- Joins one leg of an exoskeleton to its torso: it slides sideways to set hip width, and carries the hinge on which the leg swings out.
- Datum: hinge axis, fore and aft; x outward, y up.
- Hinge: 20 mm stub, with a 2 mm fillet at its root in front, in two bushes, 23 mm outside and 10 mm long. Neighbours leave 28.3 mm between them along the axis.
- Behind it a lever swings 16° in and 4° out, with a 5 mm stop pin, standing out 4 mm, at 36 mm radius and a 5 mm lock pin at 64 mm, upright at 0°.
- Two 20 mm rods along x at y = -1 and 57, midway between the hinge's neighbours, in bushes 22 mm outside. Their ends reach x = -21 at the narrowest setting.
- At x = -81: an M8x1 index plunger, 13.5 mm long, into the upper rod from above; an M5 guide screw into the lower rod from below.
- Cover: M3 screws at (-75, 28) and (-33, 16).
- Load: 120 N m about x.
- Room: x from -112 to 32, y from -27 to 84.
- 120 a year, for left and right hips.

Hip torque acts about the rods' direction, so the pair of rods takes it as a couple: 120 / 0.058 = 2.1 kN each. One rod would simply turn.

The block is 28 mm thick, filling the gap between its neighbours. That leaves 3 mm of wall beside each 22 mm rod bore. The bores are blind and stop at x = -19.5, 1.5 mm past the rods' ends at the narrowest setting.

The plunger is 13.5 mm long and must stay off the rod, so its seat lies 14 mm above the rod: 13 mm of metal, then the 1 mm gap round the rod. Only a local land rises that high; the rest of the top edge is 9 mm lower. A window between the rods and a notch at the inner end take out more weight.

Left and right hips use the same block, turned front to back. The lever always lies behind, so the stop pin's curved slot is cut 4.5 mm deep into both faces.

It is milled from 6061-T6. The rod bores and the plunger and screw holes run across the main cuts, and are drilled in a jig. The rod bores are then milled flat at the bottom and reamed to H7 for their bushes. The drill's point must stop at x = -19.5 too: run 6.6 mm further, it would leave 1.4 mm to the hinge bore.

The part in CadQuery (millimetres):

```python
"""Ekso hip block. About the abduction axis; x points outward and y up. Turned over, it serves the other hip."""

import math
import cadquery as cq

LEAD_IN = 0.5
EK_ABDUCTION = (-4, 16)
STUB_D = 20
STUB_BUSH_OD = 23
STUB_STOP_D = 5
BUSH_LEDGE = 2
LOCK_LEVER_L = 64
LOCK_STOP_R = 36
PLUNGER_D, PLUNGER_PIN, PLUNGER_WALL = 8, 5, 14  # M8x1 index plunger
BLOCK_T = 28
BLOCK_REACH = 111
BLOCK_COVER_SCREWS = [(-75, 28), (-33, 16)]
ROD_D = 20
ROD_Z = (-1, 57)
ROD_LOCK = 30
ROD_BUSH_OD = 22


def polar(radius, angle):
    return cq.Vector(radius * math.cos(math.radians(angle)), radius * math.sin(math.radians(angle)))


def rounding(before, corner, after):
    """Start, middle and end of the arc that rounds a corner."""
    point, radius = cq.Vector(*corner[:2]), corner[2]
    into = (point - cq.Vector(*before[:2])).normalized()
    out = (cq.Vector(*after[:2]) - point).normalized()
    turn = into.getAngle(out)
    reach = radius * math.tan(turn / 2)
    middle = point + (out - into).normalized() * (radius * (1 / math.cos(turn / 2) - 1))
    return point - into * reach, middle, point + out * reach


def outline(*corners):
    """A closed wire through corners (x, y, radius)."""
    arcs = [rounding(corners[k - 1], corner, corners[(k + 1) % len(corners)]) for k, corner in enumerate(corners)]
    start, middle, end = arcs[0]
    wire = cq.Workplane("XY").moveTo(start.x, start.y).threePointArc(middle.toTuple()[:2], end.toTuple()[:2])
    for start, middle, next_end in arcs[1:]:
        if (start - end).Length > 1e-6:
            wire = wire.lineTo(start.x, start.y)
        wire = wire.threePointArc(middle.toTuple()[:2], next_end.toTuple()[:2])
        end = next_end
    return wire.close()


def arc_slot(plane, radius, middle, sweep, width):
    first, last = middle - sweep / 2, middle + sweep / 2
    inner, outer = radius - width / 2, radius + width / 2
    first_tip = polar(radius, first) + polar(width / 2, first - 90)
    last_tip = polar(radius, last) + polar(width / 2, last + 90)

    def xy(point):
        return point.x, point.y

    return (
        plane.moveTo(*xy(polar(inner, first)))
        .threePointArc(xy(polar(inner, middle)), xy(polar(inner, last)))
        .threePointArc(xy(last_tip), xy(polar(outer, last)))
        .threePointArc(xy(polar(outer, middle)), xy(polar(outer, first)))
        .threePointArc(xy(first_tip), xy(polar(inner, first)))
        .close()
    )


BLOCK_BOTTOM, BLOCK_TOP = -STUB_D / 2 - PLUNGER_WALL, ROD_Z[1] + ROD_D / 2 + PLUNGER_WALL
LEVER_SWEEP, LEVER_LEAN = EK_ABDUCTION[1] - EK_ABDUCTION[0], sum(EK_ABDUCTION) / 2

half, lock = BLOCK_T / 2, ROD_LOCK - BLOCK_REACH

block = outline(
    (-BLOCK_REACH, BLOCK_BOTTOM + 8, 2), (lock - 14, BLOCK_BOTTOM + 8, 7), (lock - 7, BLOCK_BOTTOM, 3),
    (24, BLOCK_BOTTOM, 14), (24, 12, 30), (9, BLOCK_TOP - 9, 8),
    (lock + 18, BLOCK_TOP - 9, 7), (lock + 9, BLOCK_TOP, 3), (lock - 7, BLOCK_TOP, 3), (lock - 14, BLOCK_TOP - 9, 7),
    (-BLOCK_REACH, BLOCK_TOP - 9, 2), (-BLOCK_REACH, 42, 2), (-84, 42, 8), (-84, 14, 8), (-BLOCK_REACH, 14, 2),
).extrude(half, both=True)
block = block.cut(outline((-66, 15, 8), (-39, 15, 8), (-39, 41, 8), (-66, 41, 8)).extrude(half, both=True))

# stub bore, with a ledge under the bush
bore_r, bush_r = (STUB_D + 1) / 2, STUB_BUSH_OD / 2
relief_r = (STUB_D + 2.8) / 2  # clears the stub's fillet
stub_bore = (
    cq.Workplane("XZ")
    .polyline([
        (0, -half), (relief_r, -half), (bore_r, -half + relief_r - bore_r), (bore_r, BUSH_LEDGE - half),
        (bush_r, BUSH_LEDGE - half), (bush_r, half - LEAD_IN), (bush_r + LEAD_IN, half), (0, half),
    ])
    .close()
    .revolve(360, (0, 0, 0), (0, 1, 0))
)
block = block.cut(stub_bore)

stop_slot = arc_slot(
    cq.Workplane("XY").workplane(offset=half - 4.5), LOCK_STOP_R, 90 + LEVER_LEAN, LEVER_SWEEP, STUB_STOP_D + 0.2
).extrude(4.5)
block = block.cut(stop_slot).cut(stop_slot.mirror("XY"))

block = block.cut(cq.Workplane("XY").pushPoints(BLOCK_COVER_SCREWS).circle(3 / 2).extrude(half, both=True))
block = block.cut(cq.Workplane("XY").center(0, LOCK_LEVER_L).circle((PLUNGER_PIN + 0.1) / 2).extrude(half, both=True))

rod_r = ROD_BUSH_OD / 2
rod_bore = (
    cq.Workplane("XY")
    .polyline([
        (-BLOCK_REACH, 0), (-BLOCK_REACH, rod_r + LEAD_IN), (-BLOCK_REACH + LEAD_IN, rod_r), (-19.5, rod_r), (-19.5, 0),
    ])
    .close()
    .revolve(360, (0, 0, 0), (1, 0, 0))
)
for y in ROD_Z:
    block = block.cut(rod_bore.translate((0, y, 0)))

block = block.cut(
    cq.Workplane("ZX", origin=(lock, ROD_Z[1], 0)).circle(PLUNGER_D / 2).extrude(BLOCK_TOP - ROD_Z[1])
)
block = block.cut(
    cq.Workplane("ZX", origin=(lock, BLOCK_BOTTOM, 0)).circle(5 / 2).extrude(ROD_Z[0] - BLOCK_BOTTOM)
)

result = block
```
